- Separates a live copper arm from the earthed frame leg beside it; one lies on each side of the arm's tang.
- The tang is 34 mm thick and sits in a 40 mm gap between two legs.
- Datum: the legs' inner edge, at the tang's rear edge. Sizes are across, then forward.
- Each leg covers 79 mm across and 71.5 forward. Its front inner corner is cut off from (0, 31) to (58, 71.5).
- Two M10 screws pass at (12.5, 11) and (66.5, 58), inside 14 mm insulating sleeves that stick out of the tang.
- Two 10 mm dowels pass at (66.5, 11) and (22, 30.5).
- The screws clamp the stack. Dowels carry the weld force.
- 3 to 6 V, with spatter and water drips. 300 a year.

Thickness settles the fit: (40 - 34) / 2 leaves 3 mm a side. I mill the laminate to 2.97 on both faces, so the stack slides in with 0.06 mm to spare and the screws barely have to bend the legs. Stock sheet as it comes varies more than that.

The outline follows the leg and passes it on three sides, so that a splash has further to go from copper to leg: 7 mm at the inner edge, 3 at the outer edge and 3 at the front. It is 89 x 74.5 mm, with the front inner corner cut at 30 degrees to stay outside the leg's own cut.

The screw holes are 14.5 mm and drop over the sleeves, which hold the sheet in place while the arm is slid in. The dowel holes are 10.5 mm, clear of the pins, because thin laminate shouldn't share their load. Edges have a 0.5 mm chamfer. Holes and chamfers are alike on both faces, so one drawing serves both sides of the tang.

The model, in build123d:

```python
"""Arm insulator.

The legs' inner edge is at x = 38 and the tang's rear edge at y = 0; forward is -y. The sheet lies on z = 0.
NOSE_SCREWS and NOSE_DOWELS are listed with the tang's rear edge at y = TANG_Y; from_tang shifts them to y = 0.
"""

from math import radians, tan
from typing import NamedTuple
from build123d import *

class Bore(NamedTuple):
    """A hole, from its mouth inward."""
    d: float
    depth: float  # of the full diameter, or of the thread
    kind: str = "drilled"  # drilled, flat (drilled to a flat floor), reamed or tapped
    through: bool = False
    lead: float = 0  # 90 degree chamfer or countersink at the mouth
    seat: tuple = ()  # counterbore: diameter, depth
    fine: float = 0  # pitch, if it isn't the coarse one

    @property
    def pitch(self):
        return self.fine or COARSE[self.d]

    @property
    def core(self):
        """The drill that goes first."""
        if self.kind == "tapped":
            return round(self.d - self.pitch + 0.001, 1)
        return self.d if self.kind != "reamed" else round(self.d - (0.2 if self.d <= 13 else 0.5), 1)

    @property
    def drilled(self):
        """How deep that drill's full diameter goes."""
        if self.through or self.kind in ("drilled", "flat"):
            return self.depth
        return self.depth + (2.5 * self.pitch if self.kind == "tapped" else 1)


COARSE = {5: 0.8, 6: 1, 8: 1.25, 10: 1.5, 12: 1.75}
POINT = tan(radians(20))  # height of a drill's point over its radius
LEAD = 0.5
SLIP = 0.03
GAP = 40
NOSE_SCREWS = [(50.5, -236), (104.5, -283)]
NOSE_DOWELS = [(104.5, -236), (60, -255.5)]
TANG_T = 34
TANG_Y = -225
SHEET_T = (GAP - TANG_T) / 2 - SLIP  # faced on both sides
SHEET_IN, SHEET_OUT, SHEET_KNEE, SHEET_L, SHEET_ANGLE = 31, 120, -38.5, 74.5, 30
SHEET_SLEEVE, SHEET_DOWEL = (Bore(d, SHEET_T, through=True) for d in (14.5, 10.5))


def outline(*corners):
    """A face through corners (x, y) or (x, y, radius)."""
    with BuildSketch() as sketch:
        with BuildLine():
            Polyline(*[c[:2] for c in corners], close=True)
        make_face()
        for x, y, radius in (c for c in corners if len(c) == 3):
            fillet(sketch.vertices().sort_by_distance((x, y, 0))[0], radius)
    face = sketch.face()
    return face if face.normal_at().Z > 0 else -face


def section(*corners):
    """The half section of a round piece, through corners (diameter, z) or (diameter, z, chamfer)."""
    at = [Vector(c[0] / 2, c[1]) for c in corners]
    points = []
    for i, (c, p) in enumerate(zip(corners, at)):
        sides = (at[i - 1], at[(i + 1) % len(at)])
        points += [p + (q - p).normalized() * c[2] for q in sides] if len(c) == 3 else [p]
    return Plane.XZ * outline(*[(p.X, p.Y) for p in points])


def drill(hole):
    """Cuts the hole at each current place."""
    d, z = hole.seat or (hole.d, 0)
    corners = [(0, 0), (d, 0), (d, -z)] if hole.seat else [(0, 0)]
    corners += [(hole.d + 2 * hole.lead, -z), (hole.d, -z - hole.lead)] if hole.lead else [(hole.d, -z)]
    corners += [(hole.d, -hole.depth)]
    if hole.drilled > hole.depth:
        corners += [(hole.core, -hole.depth), (hole.core, -hole.drilled)]
    point = 0 if hole.through or hole.kind == "flat" else hole.core / 2 * POINT
    add(Solid.revolve(section(*corners, (0, -hole.drilled - point)), 360, Axis.Z), mode=Mode.SUBTRACT)


def rims(part):
    """The edges round a flat piece's two large faces."""
    faces = part.faces().sort_by(Axis.Z)
    return faces[0].outer_wire().edges() + faces[-1].outer_wire().edges()


def from_tang(points):
    return [(x, y - TANG_Y) for x, y in points]


def sheet_outline():
    return outline((SHEET_IN, 0), (SHEET_OUT, 0), (SHEET_OUT, -SHEET_L),
                   (SHEET_IN + (SHEET_L + SHEET_KNEE) / tan(radians(SHEET_ANGLE)), -SHEET_L, 12), (SHEET_IN, SHEET_KNEE, 10))


with BuildPart() as sheet:
    extrude(sheet_outline(), SHEET_T)
    chamfer(rims(sheet), LEAD)
    for points, hole in ((NOSE_SCREWS, SHEET_SLEEVE), (NOSE_DOWELS, SHEET_DOWEL)):
        with Locations(*[(*p, SHEET_T) for p in from_tang(points)]):
            drill(hole)

result = sheet.part
```
